- Purpose: hold a 19-inch computer by its ears behind the framed recess in a machine's front. A shelf bears its 14 kg; this part locates it and takes a 100 N pull on its grips.
- Datum: middle of the machine base's top edge, x across, y up.
- Computer: case 430 mm wide, face 482.6 x 177 mm, lower edge at y = 10. Ear holes for M5 on 465 x 101.6 mm, centred at y = 98.5. It slides in from the front.
- Frame: 620 x 243 mm, standing on the base. This part lies against its back. Six M5 studs project 10 mm there, at (±296, 35), (±296, 190) and (±110, 229).
- Posts stand at x = ±342.
- The ear screws are driven from the front, with no hand behind.
- Visible round the computer's edge. 100 a year.

This is a flat job: one pattern of studs, another of ear screws, and a hole for the case. Laser-cut S235 sheet, 3 mm thick, gives all three in one cut. With a 4.7 mm nut it uses 7.7 of the studs' 10 mm.

The outline follows the frame, 620 x 243 mm, and clears the posts by 32 mm on each side. The opening is 450 mm wide, 10 mm more than the case on each side, and 188 mm high. It runs out through the lower edge, so no strip lies under the computer. The 55 mm left above joins the two sides.

The ear screws need threads that stay put when the computer is out. M5 clinch nuts pressed into 6.4 mm holes do this from behind. Their centres stand 7.5 mm from the opening's edge, as the rack pattern dictates. Grey powder coat covers what shows round the ears.

CAD program (CadQuery, mm):

```python
"""Rack plate."""

import cadquery as cq

SIDES = (-1, 1)
CLEAR = {3: 3.4, 4: 4.5, 5: 5.5, 6: 6.6, 8: 9, 12: 13.5}
CLINCH_HOLE = {3: 4.2, 4: 5.4, 5: 6.4}
RIB = 3
BASE_Z = 95
BASE_H = 100
BASE_TOP = BASE_Z + BASE_H
RECESS_X = 280
RECESS_H = 213
BEZEL_RIM = 30
BEZEL_STUDS = [(s * 296, z) for s in SIDES for z in (35, 190)] + [(s * 110, 229) for s in SIDES]
RACK_H = 177
RACK_BOLTS = (465, 101.6)
RACK_OPENING = 450
PC_Z = 205


def arch(half, high, r, z0, z1):
    """An opening with round upper corners that runs out through the lower edge."""
    return (
        cq.Workplane("XY")
        .box(2 * half, high + 2 * r, z1 - z0, centered=(True, False, False))
        .translate((0, -2 * r, z0))
        .edges("|Z")
        .fillet(r)
    )


result = (
    cq.Workplane("XY")
    .box(2 * (RECESS_X + BEZEL_RIM), RECESS_H + BEZEL_RIM, RIB, centered=(True, False, False))
    .translate((0, 0, -RIB))
    .edges("|Z")
    .fillet(3)
    .cut(arch(RACK_OPENING / 2, PC_Z - BASE_TOP + RACK_H + 1, 2, -RIB, 0))
    .pushPoints(BEZEL_STUDS)
    .hole(CLEAR[5])
    .center(0, PC_Z - BASE_TOP + RACK_H / 2)
    .rarray(*RACK_BOLTS, 2, 2)
    .hole(CLINCH_HOLE[5])
)
```
